On the nose of a training drone, a depth camera has to sit ahead of the electronics cover. Design what goes between them.

Datum: middle of the camera's back, x across, z toward the cover, mm.
- Camera: 95 x 27 with round ends, 75 g, two M3 threads 5 deep at x = ±22.5.
- Cover: flat wall, 1.6 thick, at z = 20. M3 screws come through it from inside at x = ±38.
- An upright rib of radius 12.5 stands 6.5 proud of that wall at x = 0, and blends into it on each side with a radius of 4.
- Knocks and 3 g landings; dry use.
- The camera comes off for other lessons, so threads are used often. 300 a year.

With 75 g at 3 g the load is about 2 N, so this is a light, hollow box. At 300 a year it is printed in ASA, standing on its flat camera face.

The outline is a 101 x 30 mm slot shape. It stands 3 mm beyond the camera at each end and 1.5 mm above and below, so the bracket's edge frames it. Walls are 1.6 mm. The face is 2.5 mm, which leaves 3.5 mm of an M3 x 6 screw in the camera's 5 mm thread.

Plastic threads would wear with repeated removal, so the cover's screws enter heat-set inserts. Each sits in a 9 mm boss, tied to the walls by an upright web. The rear edge is cut to a 12.8 mm radius to straddle the rib; with a straight edge the bracket would rock on it. A 32 x 20 mm window opens the face between the camera's screws.

CAD program (FreeCAD, mm):

```python
"""Camera bracket. z runs from the camera's back to the shell's front wall."""

import math

import FreeCAD as App
import Part
from FreeCAD import Vector

SIDES = (-1, 1)
CLEAR = {2: 2.2, 2.5: 2.7, 3: 3.2}  # screw: clearance hole, ISO 273 fine
INSERT_D = 4
INSERT_HOLE_L = 6
RIB_PROUD = 6.5
RIB_R0 = 12.5
RIB_BLEND = 4
CAMERA_SCREW_PITCH = 45
BRACKET_W, BRACKET_H, BRACKET_D, BRACKET_WALL, BRACKET_FACE, BRACKET_SCREW_X = 101, 30, 20, 1.6, 2.5, 38
BRACKET_WINDOW = (32, 20)  # behind the camera


def slot(w, h, z, depth):
    r = h / 2
    x = w / 2 - r
    edges = [
        Part.LineSegment(Vector(-x, -r, z), Vector(x, -r, z)).toShape(),
        Part.Arc(Vector(x, -r, z), Vector(x + r, 0, z), Vector(x, r, z)).toShape(),
        Part.LineSegment(Vector(x, r, z), Vector(-x, r, z)).toShape(),
        Part.Arc(Vector(-x, r, z), Vector(-x - r, 0, z), Vector(-x, -r, z)).toShape(),
    ]
    return Part.Face(Part.Wire(edges)).extrude(Vector(0, 0, depth))


body = slot(BRACKET_W, BRACKET_H, 0, BRACKET_D)

pocket = slot(BRACKET_W - 2 * BRACKET_WALL, BRACKET_H - 2 * BRACKET_WALL, BRACKET_FACE, BRACKET_D)
for s in SIDES:
    x = s * BRACKET_SCREW_X
    boss = Part.makeCylinder(INSERT_D + 0.5, 2 * BRACKET_D, Vector(x, 0, 0))
    web = Part.makeBox(BRACKET_WALL, BRACKET_H, 2 * BRACKET_D,
                       Vector(x - BRACKET_WALL / 2, -BRACKET_H / 2, 0))
    pocket = pocket.cut(boss.fuse(web))
body = body.cut(pocket)

# it sits over the shell's rib
seat_r = RIB_R0 + 0.3
seat_z = BRACKET_D + RIB_R0 - RIB_PROUD
blend_z = BRACKET_D - RIB_BLEND
blend_a = math.acos((seat_z - blend_z) / (seat_r + RIB_BLEND))
blend_x = (seat_r + RIB_BLEND) * math.sin(blend_a)


def seat_point(x, z):
    return Vector(x, -BRACKET_H, z)


def blend_point(s, a):
    return seat_point(s * (blend_x - RIB_BLEND * math.sin(a)), blend_z + RIB_BLEND * math.cos(a))


left, right = [[blend_point(s, a) for a in (0, blend_a / 2, blend_a)] for s in SIDES]
top_left = seat_point(-blend_x, BRACKET_D + RIB_R0)
top_right = seat_point(blend_x, BRACKET_D + RIB_R0)
seat = Part.Wire([
    Part.LineSegment(top_left, left[0]).toShape(),
    Part.Arc(left[0], left[1], left[2]).toShape(),
    Part.Arc(left[2], seat_point(0, seat_z - seat_r), right[2]).toShape(),
    Part.Arc(right[2], right[1], right[0]).toShape(),
    Part.LineSegment(right[0], top_right).toShape(),
    Part.LineSegment(top_right, top_left).toShape(),
])
body = body.cut(Part.Face(seat).extrude(Vector(0, 2 * BRACKET_H, 0)))

for s in SIDES:
    body = body.cut(Part.makeCylinder(INSERT_D / 2, INSERT_HOLE_L,
                                      Vector(s * BRACKET_SCREW_X, 0, BRACKET_D - INSERT_HOLE_L)))
    # two M3 at 45, the back of a depth camera
    body = body.cut(Part.makeCylinder(CLEAR[3] / 2, BRACKET_D + 1,
                                      Vector(s * CAMERA_SCREW_PITCH / 2, 0, -1)))

window = Part.makeBox(*BRACKET_WINDOW, BRACKET_FACE,
                      Vector(-BRACKET_WINDOW[0] / 2, -BRACKET_WINDOW[1] / 2, 0))
window = window.makeFillet(5, [e for e in window.Edges if e.BoundBox.ZLength > 1])
body = body.cut(window)

result = body.removeSplitter()
Part.show(result)
```
